- The face on which a welding robot carries its tools, turned by the last joint's reducer.
- Tool side: ISO 9409-1-40-4-M6, so four M6 on a 40 mm circle, 50 h8 pilot, 25 H7 recess and 6 H7 pin hole.
- Datum: the joint's axis and the reducer's output face.
- Reducer side: output 46 mm across with a 21 mm bore, eight M3 threads on a 40 mm circle and a 3 mm dowel at radius 18, midway between two of them.
- A fixed mark beside the output, on the reducer's 54 mm case, shows zero; it lies 120° anticlockwise from the dowel, seen from the tool. The part needs a matching one.
- Payload 6 kg; peak bending 70 N m, from the forearm's torque with the wrist bent; peak twist 18 N m.
- Every millimetre of height lengthens the wrist's lever.
- 400 a year, used among spatter.

Both bolt patterns lie on the same 40 mm circle. The eight M3 holes are set between the four M6 threads and the pin hole, 22.5° apart, which is 7.8 mm. Between an M6 thread and a 6 mm counterbore, 1.8 mm of metal is left. That calls for strong steel: 42CrMo4, turned and drilled.

The flange is only 9 mm thick: a 54 mm collar of 3 mm, then the 50 mm pilot, 6 mm high. The M6 threads go right through, for 1.5 diameters of grip. The M3 heads are sunk 3.5 mm, leaving 5.5 mm under them. At 70 N m the outermost pulls about 70 / (8 × 0.02 / 2) = 875 N.

A 20.96 mm spigot centres it in the output, and a blind reamed hole holds the dowel. A notch in the collar, 1 mm deep and 2.8 mm wide at the rim, meets the zero mark.

The model, in CadQuery:

```python
"""Tool flange."""

import cadquery as cq

PLAY = 0.04  # comes off a pilot that enters an H7 bore

# strain wave, size 14
J6_OUT_CIRCLE, J6_OUT_SCREWS = 40, 8
J6_BORE = 21
J6_PIN_AT = 18  # radius of the dowel that clocks the link
J6_PIN_D = 3
J6_LINK_PIN, LINK_PRESS = 4, 0.015  # where no anvil reaches behind the output, its dowel is pressed so deep into the link, and slides into the output
J6_MARK = -120  # angle from the dowel, seen from the reducer
J6_NOTCH = (3, 1)
SPIGOT_HIGH = 3
FLANGE_D, FLANGE_THICK, FLANGE_CIRCLE, FLANGE_RECESS, FLANGE_PIN, FLANGE_PILOT = 54, 9, 40, 25, 6, (49.98, 6)  # ISO 9409-1-40-4-M6, with its pilot of 50 h8
CLEAR = {3: 3.4}
LEAD_IN = 0.5

FLANGE_HEADS = 5.5
FLANGE_COLLAR = FLANGE_THICK - FLANGE_PILOT[1]

collar = cq.Workplane("XY").circle(FLANGE_D / 2).extrude(FLANGE_COLLAR).edges("%CIRCLE").chamfer(0.5)
pilot = (
    cq.Workplane("XY", origin=(0, 0, FLANGE_COLLAR))
    .circle(FLANGE_PILOT[0] / 2)
    .extrude(FLANGE_PILOT[1])
    .faces(">Z")
    .edges()
    .chamfer(0.5)
)
spigot = (
    cq.Workplane("XY", origin=(0, 0, -SPIGOT_HIGH))
    .circle((J6_BORE - PLAY) / 2)
    .extrude(SPIGOT_HIGH)
    .faces("<Z")
    .edges()
    .chamfer(0.5)
)
piece = collar.union(pilot).union(spigot)

# centring recess
piece = (
    piece.faces(">Z")
    .workplane(origin=(0, 0, 0))
    .hole(FLANGE_RECESS, 4)
    .faces(">Z")
    .edges(cq.selectors.RadiusNthSelector(0))
    .chamfer(LEAD_IN)
)

# ISO 9409-1-40-4-M6
piece = (
    piece.faces(">Z")
    .workplane(origin=(0, 0, 0))
    # output screws
    .polarArray(J6_OUT_CIRCLE / 2, 180 / J6_OUT_SCREWS, 360, J6_OUT_SCREWS)
    .cboreHole(CLEAR[3], 6, FLANGE_THICK - FLANGE_HEADS)
    # tool screws
    .polarArray(FLANGE_CIRCLE / 2, 45, 360, 4)
    .hole(6)
    # pin hole
    .pushPoints([(0, FLANGE_CIRCLE / 2)])
    .hole(FLANGE_PIN)
)

clocking_hole = (
    cq.Workplane("XY")
    .center(J6_PIN_AT, 0)
    .circle((J6_PIN_D - LINK_PRESS) / 2)
    .extrude(J6_LINK_PIN)
)

zero_notch = (
    cq.Workplane("XY")
    .center(FLANGE_D / 2 - J6_NOTCH[1] + J6_NOTCH[0] / 2 + 4, 0)
    .slot2D(8 + J6_NOTCH[0], J6_NOTCH[0])
    .extrude(FLANGE_COLLAR + 0.2)
    .rotate((0, 0, 0), (0, 0, 1), -J6_MARK)
)

result = piece.cut(clocking_hole).cut(zero_notch)
```
